Three stepped planets sit inside a wheel hub, and this shaft is the core of each. Positions run along it from the wheel's middle plane, positive toward the motor.

A 42-tooth gear, 8 mm wide, sits between −10.9 and −2.9 and brings in up to 8.5 Nm. It is a separate part and its bore is yours to choose, but its teeth must keep an exact angle to yours. From −2 to 10.5 your shaft meshes with an internal gear of 65 teeth, module 1, 20°, shift +0.35, on 26 mm centres, at a ratio of 5.

Needle bearings for 8 mm journals stand from 13 to 21 at both ends, with thrust washers whose inner faces are at ±11. The holes behind them end at 21.6.

Lubrication is grease, filled for life. We need 1,200 a year.

A ratio of 5 gives 13 teeth, and (65 − 13)/2 = 26 mm fits the centres when both gears have the same shift. +0.35 also keeps 13 teeth from being undercut.

The tooth root is 11.2 mm. A separate pinion on an 8 mm shaft would have a 1.6 mm wall, so teeth and shaft are one piece of 16MnCr5, hobbed, case hardened and ground. Everything beside the teeth is thinner than their root, which lets the hob run through.

The large gear goes on over the journal to a seat of 10.03 mm in a 10 mm bore. That press fit carries the torque; a 3 × 6 mm key only sets the angle between the two sets of teeth.

At peak the teeth see 8.5 Nm / 6.5 mm = 1.3 kN over 12.5 mm of width.

The toothed part ends at 10.9, 0.1 mm short of its washer. The journals reach 20.5 mm each way, just clear of the holes' ends.

The part in CadQuery (millimetres):

```python
"""Countershaft."""

from math import acos, cos, degrees, pi, radians, sin, tan
import cadquery as cq

LEAD = 0.5  # lead-in chamfer
EDGE = 0.3  # broken edge
PRESSURE_ANGLE = 20


def polar(r, angle):
    return (r * cos(radians(angle)), r * sin(radians(angle)))


def spaced(count, start=0):
    return [start + k * 360 / count for k in range(count)]


def tip_d(gear):
    return gear["module"] * (gear["teeth"] + 2 + 2 * gear["shift"])


FINAL_TEETH = dict(module=1, teeth=13, shift=0.35, backlash=0.04)
GEAR_END = 10.9
GEAR_STEP = -2.9
NEEDLE = (8, 12, 8)
JOURNAL_D, JOURNAL_END, GEAR_SEAT_D, COUNTER_KEY = NEEDLE[0], 20.5, 10, (3, 6, 1.8)
GEAR_PRESS_D = GEAR_SEAT_D + 0.03  # the press fit carries the planet's torque, and the key times it
COUNTER_KEY_Z = GEAR_STEP - 0.9 - COUNTER_KEY[1] / 2


def turned(d, z0, z1):
    """A plain cylinder on the shaft's axis, from z0 to z1."""
    return cq.Workplane("XY", origin=(0, 0, z0)).circle(d / 2).extrude(z1 - z0)


def flank(module, teeth, shift, backlash, radius):
    """Half the angle that an involute tooth spans at this radius."""
    alpha = radians(PRESSURE_ANGLE)
    roll = acos(min(1, module * teeth / 2 * cos(alpha) / radius))
    half = (pi / 2 + 2 * shift * tan(alpha) - backlash / module) / teeth
    return degrees(half + tan(alpha) - alpha - tan(roll) + roll)


def gear_outline(gear, z):
    """The outline of a spur gear at height z, with a tooth on +x."""
    root = (tip_d(gear) - 4.5 * gear["module"]) / 2
    tip = (tip_d(gear) + 0.02) / 2
    foot = gear["module"] * gear["teeth"] / 2 * cos(radians(PRESSURE_ANGLE))
    mid = (foot + tip) / 2

    def at(radius, middle, side):
        return polar(radius, middle + side * flank(**gear, radius=radius))

    outline = cq.Workplane("XY", origin=(0, 0, z)).moveTo(*at(root, 0, -1))
    for k, middle in enumerate(spaced(gear["teeth"])):
        if k > 0:
            outline = outline.lineTo(*at(root, middle, -1))
        outline = (
            outline.lineTo(*at(foot, middle, -1))
            .threePointArc(at(mid, middle, -1), at(tip, middle, -1))
            .threePointArc(polar(tip, middle), at(tip, middle, 1))
            .threePointArc(at(mid, middle, 1), at(foot, middle, 1))
            .lineTo(*at(root, middle, 1))
        )
    return outline.close()


def keyseat(shaft_d, key, z):
    """A key's round-ended seat in the shaft, on the +x side, about height z."""
    return (
        cq.Workplane("YZ", origin=(shaft_d / 2 - key[2], 0, z))
        .slot2D(key[1], key[0], 90)
        .extrude(key[0])
    )


journals = turned(JOURNAL_D, -JOURNAL_END, JOURNAL_END).edges("%CIRCLE").chamfer(LEAD)
gear_seat = turned(GEAR_PRESS_D, -GEAR_END + 0.2, GEAR_STEP).edges("<Z").chamfer(EDGE)
teeth = gear_outline(FINAL_TEETH, GEAR_STEP - 1).extrude(GEAR_END - GEAR_STEP + 2)
pinion = (
    turned(tip_d(FINAL_TEETH), GEAR_STEP, GEAR_END)
    .edges("%CIRCLE")
    .chamfer(EDGE)
    .intersect(teeth)
)

result = (
    journals.union(gear_seat)
    .union(pinion)
    .cut(keyseat(GEAR_SEAT_D, COUNTER_KEY, COUNTER_KEY_Z))
)
```
